Four quadcopter arms are gripped between the body's floor and a lower plate, which is the part wanted here.
- Datum: body centre, in mm.
- Two M3 screws per arm pass up through it into nuts in the floor, at (±22.7, ±40.2) and (±10.2, ±32.0). Their heads bear on it.
- Each arm lifts with 27 N at its motor, 133 beyond the edge of the floor plate and 141 from the outer screw.
- Four board screws on a 30.5 square hang above it; their heads end 1.5 above its upper face.
- The ground is 15 below the arms' undersides.
- It comes off for repairs in the field, and lives in dust and grass.
- 400 a year, as light as the load allows.

Lift levers each arm over the edge of the floor plate. The inner screw, 23 mm inside that edge, then pulls with about 140 N and the outer one with about 50 N. This plate spreads those heads over the arm roots and ties the four roots together.

2 mm of 7075-T6 is enough for that. The plate and its button heads take less than 4 mm of the 15 mm above the ground.

The outline has four lobes, one round each pair of screws, joined by side rails 6 mm wide. The middle carries no screw, so a window 30 mm wide and up to 50 mm long takes the metal out. The plate is flat, with plain 3.2 mm holes and rounded corners, so it is milled from sheet without any tooling of its own.

The model, in FreeCAD:

```python
"""Clamp plate."""

import math
import FreeCAD as App
import Part
from FreeCAD import Vector

M3_CLEAR = 3.2
MOTOR_X, MOTOR_Y = 141, 117
ROTORS = {"front left": (1, -1, -1, -19), "front right": (-1, -1, 1, 199), "rear right": (-1, 1, -1, 177), "rear left": (1, 1, 1, 6)}
CLAMP_T = 2
ARM_ANGLE = 33
ROOT_HOLES = (141, 156)
CLAMP_EDGE = [(0, -38, 8), (11, -39, 5), (21, -48, 4), (29, -44, 5), (28, -34, 4), (21, -22, 8), (21, 22, 8), (28, 34, 4), (29, 44, 5), (21, 48, 4), (11, 39, 5), (0, 38, 8)]
CLAMP_WINDOW = [(0, -25, 6), (15, -20, 5), (15, 20, 5), (0, 25, 6)]


def on_arm(sx, sy, inward, aft=0):
    """The point that lies so far in from a motor along its arm, and so far to the side that faces the middle of the body."""
    c, s = math.cos(math.radians(ARM_ANGLE)), math.sin(math.radians(ARM_ANGLE))
    return sx * (MOTOR_X - inward * c + aft * s), sy * (MOTOR_Y - inward * s - aft * c)


CORNERS = [(sx, sy) for sx, sy, _, _ in ROTORS.values()]
ROOT_SCREWS = [on_arm(sx, sy, inward) for sx, sy in CORNERS for inward in ROOT_HOLES]


def outline(corners):
    """The face inside a closed polygon whose corners (x, y, radius) are rounded."""
    points = [Vector(x, y, 0) for x, y, _ in corners]
    arcs = []
    for i, (_, _, r) in enumerate(corners):
        p = points[i]
        back = (points[i - 1] - p).normalize()
        ahead = (points[(i + 1) % len(points)] - p).normalize()
        half_angle = back.getAngle(ahead) / 2
        reach = r / math.tan(half_angle)
        middle = p + (back + ahead).normalize() * (r / math.sin(half_angle) - r)
        arcs.append((p + back * reach, middle, p + ahead * reach))
    edges = []
    for i, (start, middle, end) in enumerate(arcs):
        edges.append(Part.Arc(start, middle, end).toShape())
        edges.append(Part.LineSegment(end, arcs[(i + 1) % len(arcs)][0]).toShape())
    return Part.Face(Part.Wire(edges))


def symmetric(half):
    return outline(half + [(-x, y, r) for x, y, r in half[::-1] if x])


plate = symmetric(CLAMP_EDGE).extrude(Vector(0, 0, CLAMP_T))
plate = plate.cut(symmetric(CLAMP_WINDOW).extrude(Vector(0, 0, CLAMP_T)))
for x, y in ROOT_SCREWS:
    plate = plate.cut(Part.makeCylinder(M3_CLEAR / 2, CLAMP_T + 2, Vector(x, y, -1)))

result = plate
Part.show(result)
```
